Pallets and drums on a skewed roller bed drift sideways until they line up against a fixed guide. Design that guide for the full 2337 mm of the bed.

It stands on a side rail whose top flange runs 38.1 mm outward from the rail's inner face. The roller tops are 3.3 mm below the flange. Seven 11 mm holes in the flange lie 22.2 mm outboard of the inner face, at 0, ±228.6, ±685.8 and ±1092.2 mm from mid-length. All but the middle one take M10 bolts.

Loads are up to 1118 mm wide, and a chain guard bounds the lane 1127 mm from the rail's inner face. The load can push outward with 5.5 kN in all and drag along the guide with 1.9 kN. Fitters remove the guide with hand tools to change a roller. Dry, dusty hall; 200 a year.

Only 9 mm of the lane is spare, so the guide may take none of it. I fold an angle from 4 mm S235, with its upright face in line with the rail's inner face and its foot turned outward over the flange. The bolts then also stay out of the load's way. It is laser cut, folded and powder coated.

The foot is 38.1 mm wide, the full flange, because its outer edge is what the guide tips about. The face rises 44.45 mm. With the whole thrust at its top edge, the six bolts hold 5.5 kN × 44.45 / 15.9 / 6 = 2.6 kN on average, which is light work for M10. A narrower foot would shorten the 15.9 mm lever and raise that pull.

Seven 11 mm holes match the rail's, and the middle one stays empty. Bolts let the guide come off for a roller change, which welding would prevent.

CAD program (build123d, mm):

```python
"""Guide angle."""

import math
from build123d import *

IN = 25.4
FORM_T = 4
CLEAR = {4: 4.5, 5: 5.5, 6: 6.6, 8: 9, 10: 11, 12: 13.5, 20: 22}
BED_L = 92 * IN
BETWEEN_RAILS = 49 * IN  # leaves a lane of 44 3/8 in between guide and chain guard
WEB_X = BETWEEN_RAILS / 2
FLANGE = 1.5 * IN
EDGE_X = WEB_X + FLANGE
BOLT_X = EDGE_X - 0.625 * IN
GUIDE_H = 1.75 * IN
GUIDE_BOLT_Y = [s * IN for s in (-43, -27, -9, 9, 27, 43)]
GUIDE_HOLE_Y = [*GUIDE_BOLT_Y, 0]


def angle_section(across, up, t, radius):
    """A formed angle: its heel at the origin, one leg along +x, the other along y (down if negative)."""
    corner = (Align.MIN, Align.MIN if up > 0 else Align.MAX)
    root = (t, math.copysign(t, up))
    with BuildSketch() as section:
        Rectangle(across, abs(up), align=corner)
        with Locations(root):
            Rectangle(across, abs(up), align=corner, mode=Mode.SUBTRACT)
        fillet(section.vertices().sort_by_distance((*root, 0))[0], radius)
        fillet(section.vertices().sort_by_distance((0, 0, 0))[0], radius + t)
    return section.sketch


with BuildPart() as part:
    extrude(Plane.XZ * angle_section(FLANGE, GUIDE_H, FORM_T, FORM_T), BED_L / 2, both=True)
    with Locations([(BOLT_X - WEB_X, y) for y in GUIDE_HOLE_Y]):
        Hole(CLEAR[10] / 2)

result = part.part
```
